This part ends the quarter turn of an air drive. It rides on the pinion and runs against a stop screw at each end of the travel.

Take the pinion's axis and its 26 mm shoulder as datum. Above the shoulder is a square, 16.95 mm across with 4 mm corner radii and 7.2 mm high, then a 16 mm shaft. The room's ceiling is 9 mm above the shoulder, with a 1 mm thrust washer under it. The room has a radius of 20.75 mm.

Both screws come from the same side, parallel, 15.5 mm to the left and right of the axis and 3 mm above the shoulder. Their flat tips are 6.8 mm across and stand 8.5 mm short of the axis. They are screwed in or out to shift each end by 5 degrees.

At 8 bar the drive stalls at 127 Nm, so a screw pushes with 127 / 0.0155 = 8.2 kN. Yearly need: 3,000.

Two parallel screws and a 90 degree turn call for two flat flanks at right angles, each 8.5 mm off the axis. One meets its screw squarely when shut, the other when open. The shape is therefore a quarter sector on a round hub. It is flat, so it is laser cut from 8 mm plate and ground to 7.7 mm, and the square is finished to 17 mm.

The sector's radius is 20 mm, 0.75 mm inside the room. Its flank then reaches 18.1 mm out and covers about 33 mm² of the screw's tip. The pressure there is 8,200 / 33 = 250 MPa, and more when a shifted screw touches only at its edge, which is why I take C45 steel.

The hub is 27 mm across and leaves 3.1 mm of steel at the corners of the square.

At 7.7 mm thick, the cam and its washer leave 0.3 mm of end play under the ceiling. Unground, at 8 mm, they would leave none. The cam also stands 0.5 mm above the pinion's square, so the washer bears on the cam.

The model, in CadQuery:

```python
"""Stop cam."""

import cadquery as cq

CAM_T = 7.7
CAM_R = 20
CAM_HUB_R = 13.5
CAM_FLANK = 8.5
CAM_SQUARE = 17
CAM_CORNER = 4


def quadrant(radius, hub, flank, thickness):
    """A quarter circle on a hub, its flanks set back from the axes."""
    flanks = (
        cq.Workplane("XY")
        .center(radius - flank, radius - flank)
        .rect(2 * radius, 2 * radius)
        .extrude(thickness)
    )
    return (
        cq.Workplane("XY")
        .circle(radius)
        .extrude(thickness)
        .intersect(flanks)
        .union(cq.Workplane("XY").circle(hub).extrude(thickness))
    )


square = (
    cq.Workplane("XY")
    .rect(CAM_SQUARE, CAM_SQUARE)
    .extrude(CAM_T)
    .edges("|Z")
    .fillet(CAM_CORNER)
)

result = quadrant(CAM_R, CAM_HUB_R, CAM_FLANK, CAM_T).cut(square)
```
